We need the bracket that joins one end of a gantry's front beam to the plate that carries it, 60 a year. Take the line where the beam's upright base face meets the plate's top as datum. The beam has a slot for M6 nuts 44 mm above it, along its whole length. The plate reaches 60 mm forward of the line and is 166 wide. Its M6 screws come up from below, 10 and 50 forward of the line and 76 either side of the middle, with 0.3 mm of play all round: the beam takes its place from the head it guides, and the bracket is tightened last. In front there is 80 mm from the line to the doors; above, nothing is in the way.

The worst load is a jammed tool. With the head at this end it gives 900 N down or 700 N up, weight included, acting on the beam's guide rods 44 mm behind its base face.

The upward load is the harder one. It acts 104 mm behind the bracket's toe and tilts the bracket about that edge with 700 x 0.104 = 73 N m. The rear pair of screws, 50 mm from the toe, takes about 1,460 N even without help from the others.

I mill an angle with two side gussets from 6061-T6 block, 60 deep, 80 high and the plate's full 166 wide. Foot, back and gussets are all 12 thick. The gussets stand at the ends, right over the foot screws, whose threads go 12 deep into them. The front edge slopes from 32 high at the toe to the top, since the moment falls off there.

Three M6 screws, 50 apart at the slot's height, hold the beam. They are countersunk in the back wall and go in from the open front. The pocket's corners between foot and gussets have a 6.5 mm radius, for a stout cutter that comes in from the front. There are no dowels, so the bracket can settle where the head puts the beam. It is anodised.

The model, in FreeCAD:

```python
"""Front bracket."""

import FreeCAD as App
import Part
from FreeCAD import Vector

CARRIAGE_W = 166
BEAM_RISE = 44
GUSSET_D, GUSSET_H, GUSSET_T, GUSSET_NOSE, GUSSET_CROWN = 60, 80, 12, 32, 24
FRONT_BRACKET_BOLTS = (-50, 0, 50)
BRACKET_FOOT_EDGE = 7  # from a bracket's side to the screws under it
BACK = Vector(1, 0, 0)
UP = Vector(0, 0, 1)
SIDES = (-1, 1)
COARSE = {3: 0.5, 4: 0.7, 5: 0.8, 6: 1, 8: 1.25, 12: 1.75}
CLEARANCE = {3: 3.4, 4: 4.5, 5: 5.5, 6: 6.6, 8: 9}


def tapped(points, way, m, thread):
    step = COARSE[m]
    d = round(m - step + 0.001, 1)
    depth = thread + 3 * step
    cutters = []
    for p in points:
        cutters += [
            Part.makeCylinder(m / 2, thread, p, way),
            Part.makeCylinder(d / 2, depth - thread, p + way * thread, way),
            Part.makeCone(d / 2, 0, 0.3 * d, p + way * depth, way),
        ]
    return cutters


def countersunk(points, way, m, depth):
    d = CLEARANCE[m]
    sink = round(2.24 * m, 2)
    top = (sink - d) / 2
    cutters = []
    for p in points:
        cutters += [
            Part.makeCone(sink / 2, d / 2, top, p, way),
            Part.makeCylinder(d / 2, depth - top, p + way * top, way),
        ]
    return cutters


def bracket_feet(width):
    """Screws under a bracket, whose back is at x = 0."""
    return [(x, s * (width / 2 - BRACKET_FOOT_EDGE)) for x in (10 - GUSSET_D, -10) for s in SIDES]


width = CARRIAGE_W
bolts = FRONT_BRACKET_BOLTS

outline = [(-GUSSET_D, 0), (0, 0), (0, GUSSET_H), (-GUSSET_CROWN, GUSSET_H), (-GUSSET_D, GUSSET_NOSE)]
profile = Part.makePolygon([Vector(x, -width / 2, z) for x, z in outline + outline[:1]])
bracket = Part.Face(profile).extrude(Vector(0, width, 0))

pocket = Part.makeBox(
    GUSSET_D, width - 2 * GUSSET_T, 2 * GUSSET_H,
    Vector(-GUSSET_T - GUSSET_D, GUSSET_T - width / 2, GUSSET_T),
)
corners = [e for e in pocket.Edges
           if abs(e.CenterOfMass.z - GUSSET_T) < 0.001 and abs(e.CenterOfMass.y) > 1]
bracket = bracket.cut(pocket.makeFillet(6.5, corners))  # round corners

cutters = countersunk([Vector(-GUSSET_T, y, BEAM_RISE) for y in bolts], BACK, 6, GUSSET_T)
cutters += tapped([Vector(x, y, 0) for x, y in bracket_feet(width)], UP, 6, 12)
bracket = bracket.cut(cutters)

result = bracket.removeSplitter()
Part.show(result)
```
